- Keeps a pedal's bearings in its plastic barrel, and carries the shaft seal.
- Datum: the barrel's mouth, with "in" towards the bearings.
- Barrel: M15 x 1 thread to 15.7 mm in.
- Spacer: its end face, 10.6 to 13 mm across, lies 12.7 mm in. It must be pressed with about 500 N. The stack behind it can be up to 0.5 mm short.
- Spindle through the middle: 12 mm neck to 3.3 mm outside the mouth, then a cone down to 9.4 mm at the spacer. It bends 0.18 mm off centre.
- Seal: 3.4 mm long, in a 14 mm seat, with a 15.2 mm bead 0.9 mm wide at its inner end. Its lip runs on the neck.
- Outside the mouth, 13 mm is free before the neck widens to the spindle's flange.
- Tightened with a common spanner; exposed to rain and salt.
- 100,000 needed yearly.

The collar must clamp the stack even when it is 0.5 mm short, so its only seat is the square inner end. The outer ring stands 0.6 mm off the barrel's mouth.

I turn it from 6061-T6 bar, mill six flats 17 mm across and anodise it clear against salt. Thread and clamping end come from one chucking, which keeps them square to each other.

The bore follows the spindle's cone, from 12.4 mm down to 11 mm, and clears it by at least 0.3 mm, more than the 0.18 mm it bends. The thinnest wall is about 0.7 mm, at the thread relief. The 500 N run from the thread to the inner end and don't pass through it; it carries only the tightening torque, and 1.5 N m there is about 8 MPa in shear.

The seal's seat is 14 mm across and 3.6 mm deep. A 14.9 mm groove at its bottom holds the bead.

The model, in FreeCAD:

```python
"""Lock collar; y runs in towards the bearings, and the barrel's mouth lies at y = -36.7."""

import math

import FreeCAD as App
import Part
from FreeCAD import Vector

NECK_D = 12
COLLAR_Y = -41.8
COLLAR_AF = 17
COLLAR_D = 18.8
HEX_L = 4
RING_D, RING_GAP = 16.9, 0.6  # the ring stands clear of the barrel's mouth, so the collar clamps the spacer and the bearings' outer rings: 1.5 N m, 500 N, 15 MPa on the barrel's shoulder behind them
COLLAR_THREAD, COLLAR_PITCH, COLLAR_RELIEF_D, COLLAR_END = 15, 1, 13.7, -24  # M15x1
COLLAR_BORE, COLLAR_BORE_Y = 11, -29
SEAL_D = 14
SEAL_L = 3.4
BEAD_D = 14.9
BEAD_W = 0.9
MOUTH_Y = -36.7
RING_END = MOUTH_Y - RING_GAP


def turned(profile):
    """A solid about Y from (radius, y) points."""
    points = [Vector(0, y, r) for r, y in profile]
    face = Part.Face(Part.makePolygon(points + points[:1]))
    return face.revolve(Vector(0, 0, 0), Vector(0, 1, 0), 360)


def collar_outside():
    r, t, ring, relief = COLLAR_D / 2, COLLAR_THREAD / 2, COLLAR_Y + HEX_L, RING_END + 2 * COLLAR_PITCH
    return [(r - 1.1, COLLAR_Y), (r, COLLAR_Y + 0.7), (r, ring - 0.6), (RING_D / 2, ring), (RING_D / 2, RING_END), (COLLAR_RELIEF_D / 2, RING_END),
            (COLLAR_RELIEF_D / 2, relief), (t, relief + 0.65), (t, COLLAR_END - 0.7), (t - 0.7, COLLAR_END)]


def collar_mouth():
    """The seal's seat, and the room round the spindle's cone."""
    floor = COLLAR_Y + SEAL_L + 0.2
    bead = floor - BEAD_W
    return [(SEAL_D / 2, COLLAR_Y), (SEAL_D / 2, bead), (BEAD_D / 2, bead), (BEAD_D / 2, floor),
            (NECK_D / 2 + 0.2, floor), (COLLAR_BORE / 2, COLLAR_BORE_Y)]


corner_r = COLLAR_AF / 2 / math.cos(math.pi / 6)
corners = [Vector(corner_r * math.cos(i * math.pi / 3), 0, corner_r * math.sin(i * math.pi / 3)) for i in range(6)]
hexagon = Part.Face(Part.makePolygon(corners + corners[:1])).extrude(Vector(0, -50, 0))

result = turned(collar_outside() + [(COLLAR_BORE / 2, COLLAR_END)] + collar_mouth()[::-1]).common(hexagon)
Part.show(result)
```
